In the right side of an oven cabinet, 400 mm deep and 425 mm high, a hatch 320 mm long and 340 mm high gives access to mains wiring, and it needs a cover that comes off only with a tool. The cover lies on the outside of the flat side and meets eight M4 threads, at the corners and the middles of a rectangle 336 x 356 mm centred on the hatch. It carries no load, is wiped with alcohol now and then, and is needed 200 times a year. An earth wire from the cabinet ends in an M5 ring, which goes on a stud on the cover's inner face, 55 mm behind and 105 mm below the hatch's centre.

A flat plate is enough here, because the cabinet's side backs it up all round the hatch. I cut it by laser from 1.2 mm DC01 steel and powder-coat it; without folds it needs no further forming. The program draws the plate alone, and without its earth stud the cover must not be fitted: a loose mains wire could make it live, and screws through paint are no sure earth. An M5 x 12 weld stud is therefore shot onto the inner face at the place given, before coating, and masked so that the earth wire's ring, toothed washer and nut meet bare metal.

It measures 352 x 372 mm, so it overlaps the hatch by 16 mm on every side. The screws sit in the middle of that overlap, which leaves 5.5 mm of steel between each hole and the cover's edge. No two neighbouring screws are more than 178 mm apart, and the middle ones hold the long edges against the side.

The eight holes are 5 mm, giving M4 screws 0.5 mm of play each way, enough to start all of them in a coated cabinet. The corners are rounded to 6 mm, since they stand proud of the side where hands and cloths pass.

The part in CadQuery (millimetres):

```python
"""Side cover."""

import cadquery as cq

SHEET = 1.2
HATCH_L = 320
HATCH_H = 340
HATCH_LAP = 16
HATCH_SCREWS = [(s * (HATCH_L + HATCH_LAP) / 2, e * (HATCH_H + HATCH_LAP) / 2) for s in (-1, 0, 1) for e in (-1, 0, 1) if s or e]

result = (
    cq.Workplane("XY")
    .rect(HATCH_L + 2 * HATCH_LAP, HATCH_H + 2 * HATCH_LAP)
    .extrude(SHEET)
    .edges("|Z")
    .fillet(6)
    .cut(cq.Workplane("XY").pushPoints(HATCH_SCREWS).circle(5 / 2).extrude(SHEET))
)
```
